Dust must stay out of an electric actuator where its greased, chromed 16 mm rod leaves the front cover, sliding up to 500 mm/s over a 100 mm stroke. The seal sits in a groove of 22 mm diameter that starts 1.5 mm behind the cover's front face and is 5 mm long; the opening in front of it is 20 mm wide, and the seal has to go in through it. Only wiping is needed, with no pressure to hold, and friction must stay low, because seal, felts and bearings together may take only 7 N from the drive; 5,000 a year.

With no pressure behind it, the seal needs one light lip and a way to stay in its groove. Nitrile suits the grease and is pressed to shape in a shut mould. The mould parts behind the lip, so that no flash lies on the wiping edge.

The lip points forward into the 20 mm opening and scrapes dust off as the rod returns. It narrows to 15.5 mm, so the rod stretches it by 0.25 mm a side. At 0.85 mm thick at its tip it presses lightly. Behind it, a solid ring 2.5 mm long fills the front half of the groove and clears the rod by 0.3 mm.

A skirt at the back flares to 22.5 mm and presses 0.25 mm a side into the groove, which seals the outside. The body is 4.7 mm long, 0.3 mm shorter than the groove. It is soft enough to fold in through the opening.

CAD program (FreeCAD, mm):

```python
"""Rod seal. One light lip wipes the rod and a skirt seats in the groove; both are drawn into what they press on.

z = 0 is the groove's front wall, 1.5 mm behind the cover's front face, and +z points to the rear.
"""

import FreeCAD as App
import Part
from FreeCAD import Vector

ROD_D = 16
SEAL_LIP = 1.5
SEAL_D = 22
SEAL_L = 5

rod, groove, squeeze = ROD_D / 2, SEAL_D / 2, 0.25
points = [(rod - squeeze, -SEAL_LIP), (rod + 0.6, -SEAL_LIP), (rod + 1.5, 0), (groove, 0),
          (groove + squeeze, SEAL_L - 0.3), (groove - 0.7, SEAL_L - 0.3), (groove - 1.1, SEAL_L / 2),
          (rod + 0.3, SEAL_L / 2), (rod + 0.3, 0)]
profile = Part.Face(Part.makePolygon([Vector(x, 0, z) for x, z in points + points[:1]]))
seal = profile.revolve(Vector(0, 0, 0), Vector(0, 0, 1), 360)

result = seal
Part.show(result)
```
